The right-hand carriage of a gantry carries a servo drive ahead of the cross beam. Design the wrap that forms the cover's front and top; separate panels close its two sides.

Datum: the underside of the carriage plate. Use x outward from the rail's middle and y rearward from the beam's middle.
- The plate's front edge is at y = -712, and it spans x = -118 to 206. Its outer front corner is cut off from (114, -712) to (206, -562).
- The outer side panel leans in over that corner: its slanted edge meets the front from x = 206 at 91 mm up to x = 114 at 1 mm up.
- The motor's top is 383 mm up, its axis at y = -345, and it is 130 mm square.
- The beam's end plate begins at y = -192 and must stay free.

It meets sparks, dust and the odd boot. Thirty are needed each year.

The wrap is one strip of 2 mm DC01, laser-cut, bent twice and painted. The side panels are welded to it and hold the screws, so the visible front has none.

It is 324 mm wide, the same as the plate. The front stands at y = -715 and leaves 1 mm to the plate's edge behind the sheet. It rises to 210 mm, then slopes back to the top at 399 mm. The slope makes both bends shallow, 47 and 43 degrees.

The top's inner face is at 397 mm, 14 mm over the motor. It ends at y = -195, 3 mm short of the beam's end plate.

The lower outer corner is cut away as a triangle, 92 mm wide and 90 mm high, where the leaning side panel comes through. Cutting it on the laser gives that panel a straight edge to be welded to.

The part in CadQuery (millimetres):

```python
"""Right front cover."""

import math
import cadquery as cq

SKIN = 2  # covers
BEND_R = 2
BASE_X = (-118, 180)
COVER_LOW, COVER_KNEE, COVER_TOP = 1, 210, 399
FRONT_COVER = [(-715, COVER_LOW), (-715, COVER_KNEE), (-510, COVER_TOP), (-195, COVER_TOP)]
FLANK_X = 206  # the plate's outer edge, against which the flank (the outer side panel) stands
FACET_L, FACET_H, FACET_ANGLE = 150, 90, 50  # the flank's lower front corner is folded in
FACET_REACH = FACET_L * FACET_H / math.hypot(FACET_L, FACET_H)  # from the fold to the corner
FACET_IN = FACET_REACH * math.tan(math.radians(FACET_ANGLE))

(front, low), knee, brow, (back, top) = FRONT_COVER

# The inner face of the sheet, mitred at the two bends
slope = math.atan2(brow[1] - knee[1], brow[0] - knee[0])
inner_knee = (front + SKIN, knee[1] - SKIN * math.tan((math.pi / 2 - slope) / 2))
inner_brow = (brow[0] + SKIN * math.tan(slope / 2), top - SKIN)
inner_face = [(front + SKIN, low), inner_knee, inner_brow, (back, top - SKIN)]


def bends(a, b):
    """Selects the bend edges through two points of the section."""
    mid_x = (BASE_X[0] + FLANK_X) / 2
    return cq.selectors.NearestToPointSelector((mid_x, *a)) + cq.selectors.NearestToPointSelector((mid_x, *b))


cover = (
    cq.Workplane("YZ", origin=(BASE_X[0], 0, 0))
    .polyline(FRONT_COVER + inner_face[::-1])
    .close()
    .extrude(FLANK_X - BASE_X[0])
)
cover = cover.edges("|X").edges(bends(knee, brow)).fillet(BEND_R + SKIN)
cover = cover.edges("|X").edges(bends(inner_knee, inner_brow)).fillet(BEND_R)

facet = (
    cq.Workplane("XZ", origin=(0, front, 0))
    .polyline([(FLANK_X - FACET_IN, low), (FLANK_X, low), (FLANK_X, low + FACET_H)])
    .close()
    .extrude(-SKIN)
)

result = cover.cut(facet)
```
